Job: close the back of a two-stroke's crankcase and stop the connecting rod from sliding off its overhung crankpin. x runs rearward from the cylinder axis and z up from the shaft axis, in mm.

- Case: rear face x 17, bore 25, M2.5 threads on a 23 × 23 square, 0.5 gasket.
- Rod and crankpin: both end at x 2. The big end turns there at full speed, 28,000 rpm.
- Piston: at the bottom of its stroke the skirt comes down to z 11.5 and reaches back to x 8.3.
- Hull beams: 30 apart, tops at z 0. Nothing may hang below z −17.

The case is also the pump for the fresh charge, so spare volume inside it costs compression. Fuel, oil and salt water reach the part. Volume is 3,000 a year.

One casting can do all three jobs: a plate with a deep spigot. The spigot is 15.1 long and ends at x 2.4, so the rod can move back only 0.4 and stays on its pin. It also takes about 7 cc out of the crankcase.

Solid, it would be a heavy lump, so it is cored from outside with walls of 1.5 to 3 mm. That suits die casting in A380 with draft. Spigot and joint face are then turned, the spigot to 24.94 for the 25 bore.

The inner half of the spigot has a flat on top, 11 from the axis and falling away with the draft. The piston's skirt clears it by at least 0.5. The plate is 2.5 thick, with four 2.7 holes. Its sides are flat and 29.6 apart, which leaves 0.2 to each beam, and its lower edge ends at z −15.

CAD program (FreeCAD, mm):

```python
"""Rear cover."""

import math

import FreeCAD as App
import Part
from FreeCAD import Vector

PLAY = 0.03
SCREW_CLEAR = 2.7
CASE_D, AXIS_H, BEAM_GAP, DRAFT = 31, 15, 29.6, 1.5
CHAMBER_D = 25
COVER_GRID = 23
EAR_R = 2.8
COVER_T = 2.5
COVER_D = CHAMBER_D - 2 * PLAY
COVER_DEPTH = 15.1
COVER_WALL = 2
COVER_FLAT = 11


def ears():
    """Two bars across the plate, at top and bottom, that take the cover screws."""
    c = COVER_GRID / 2
    points = [Vector(c, c), Vector(0, c + 0.2), Vector(-c, c), Vector(0, c - 2)]
    outline = Part.Face(Part.makePolygon(points + points[:1]))
    ear = outline.makeOffset2D(EAR_R).extrude(Vector(0, 0, COVER_T))
    return [ear, ear.mirror(Vector(0, 0, 0), Vector(0, 1, 0))]


def cover_plate():
    flats = Part.makeBox(  # flats for the beams
        BEAM_GAP, CASE_D, COVER_T, Vector(-BEAM_GAP / 2, -AXIS_H, 0)
    )
    return Part.makeCylinder(CASE_D / 2, COVER_T).common(flats).fuse(ears())


def hollow_profile(r, x, y, z):
    start, end = Vector(x, y, z), Vector(-x, y, z)
    arc = Part.Arc(start, Vector(0, -r, z), end)
    return Part.Wire([arc.toShape(), Part.LineSegment(end, start).toShape()])


def cover_hollow():
    depth = COVER_DEPTH + COVER_T - COVER_WALL
    inset = depth * math.tan(math.radians(2 * DRAFT))
    r1, y1 = CHAMBER_D / 2 - COVER_WALL, COVER_FLAT - 1
    r2, y2 = r1 - inset, y1 - inset
    x1, x2 = math.sqrt(r1**2 - y1**2), math.sqrt(r2**2 - y2**2)
    hollow = Part.makeLoft(
        [hollow_profile(r1, x1, y1, COVER_T), hollow_profile(r2, x2, y2, COVER_T - depth)],
        True,
    )
    floor = min(hollow.Faces, key=lambda f: f.CenterOfMass.z)
    return hollow.makeFillet(1, floor.Edges)


def cover_body():
    """Along z, with the joint face on z = 0 and the piston's flat toward +y."""
    plug = Part.makeCylinder(COVER_D / 2, COVER_DEPTH, Vector(0, 0, -COVER_DEPTH))
    flat = Part.makeBox(
        CHAMBER_D, 2 * EAR_R, COVER_DEPTH, Vector(-CHAMBER_D / 2, -EAR_R, -COVER_DEPTH)
    )
    flat.rotate(Vector(0, 0, 0), Vector(1, 0, 0), -DRAFT)
    flat.translate(Vector(0, COVER_FLAT + EAR_R, -COVER_DEPTH / 2))
    return cover_plate().fuse(plug).cut(flat).cut(cover_hollow())


holes = [
    Part.makeCylinder(SCREW_CLEAR / 2, COVER_T, Vector(x, y, 0))
    for x in (-COVER_GRID / 2, COVER_GRID / 2)
    for y in (-COVER_GRID / 2, COVER_GRID / 2)
]
cover = cover_body().cut(holes).removeSplitter()

result = cover
Part.show(result)
```
